Design the wall of a removable hood over the steering drive of a cart's wheel module.

- Datum: the steering axis, and the underside of the module's 4 mm floor plate.
- The floor is 276 mm wide and reaches 113 mm in front of the axis. Its front corners are cut off: the front edge is 254 mm wide, and the full width starts 94 mm in front of the axis. From 80 mm behind the axis it narrows, to 191 mm wide at 130 mm behind.
- Three tapped M4 tabs stand on the floor, 15 mm above the datum. Their faces are 113.5 mm in front on the centreline, and 138.5 mm to each side at 70 mm in front.
- At the back the hood meets the carrying arm: outer faces 188 mm apart, ending 150 mm behind the axis, with its top at 216 mm. The arm carries 3 mm foam tape, to be squeezed to 2 mm.
- A flat roof is joined to the wall for good. A 250 x 196 mm sign goes on the front.
- Rain, mud and branches; the hood comes off upward. 80 a year.

One strip of 1.5 mm 5052 wraps the whole module, so the only open edges are at the arm and the floor. It is laser cut and folded with eight bends of 4 mm inside radius, from the ends toward the front. The alloy takes these bends, welds to the roof and keeps the hood light to lift.

The wall is 220 mm high. It starts 2 mm below the floor's underside, so water drips off outside the joint, and ends 2 mm above the arm's top, for the foam.

Outside it is 280 mm wide, which leaves 0.5 mm to the floor's edge and rests the sheet on the tabs. At the back it narrows to two returns, 20 mm long and 192 mm apart inside. They lap the arm with the 2 mm gap that the tape needs.

The front is 256 mm between its corners, for the sign. Three 5 mm holes take the M4 screws, with some play for the folds.

The model, in CadQuery:

```python
"""End shroud. The origin is on the steering axis at the wheel's centre, 236 mm below the floor plate's underside; y runs backward."""

import cadquery as cq

PLATE = 4
ARM_IN = 90
ARM_OUT = ARM_IN + PLATE
HOOD_Z = 234
HOOD_TOP = 454
HOOD_T = 1.5
HOOD_R = 4
BACK_Y = 130
LAP_Y = 150
GASKET_GAP = 2
LAP_X = ARM_OUT + GASKET_GAP + HOOD_T
END_HALF = [(128, -115), (140, -95), (140, 80), (LAP_X, BACK_Y), (LAP_X, LAP_Y)]
END_HOOD = [(-x, y) for x, y in END_HALF[::-1]] + END_HALF
END_TABS = [(0, END_HALF[0][1], 0), *[(s * END_HALF[1][0], -70, s * 90) for s in (1, -1)]]  # x, y and facing of each screw
HOOD_SCREW_Z = 251
HOOD_HOLE = 5

# The outer faces, with the bends rounded, then hollowed to a sheet open at the back, top and bottom
wall = (
    cq.Workplane("XY", origin=(0, 0, HOOD_Z))
    .polyline(END_HOOD)
    .close()
    .extrude(HOOD_TOP - HOOD_Z)
    .edges("|Z")
    .filter(lambda e: e.Center().y < BACK_Y - 1)
    .fillet(HOOD_R + HOOD_T)
    .edges("|Z")
    .filter(lambda e: abs(e.Center().y - BACK_Y) < 0.01)
    .fillet(HOOD_R)
    .faces("|Z or >Y")
    .shell(-HOOD_T)
)

# Screw holes
screw_hole = cq.Workplane("XZ").circle(HOOD_HOLE / 2).extrude(-HOOD_T)
for x, y, turn in END_TABS:
    wall = wall.cut(screw_hole.rotate((0, 0, 0), (0, 0, 1), turn).translate((x, y, HOOD_SCREW_Z)))

result = wall
```
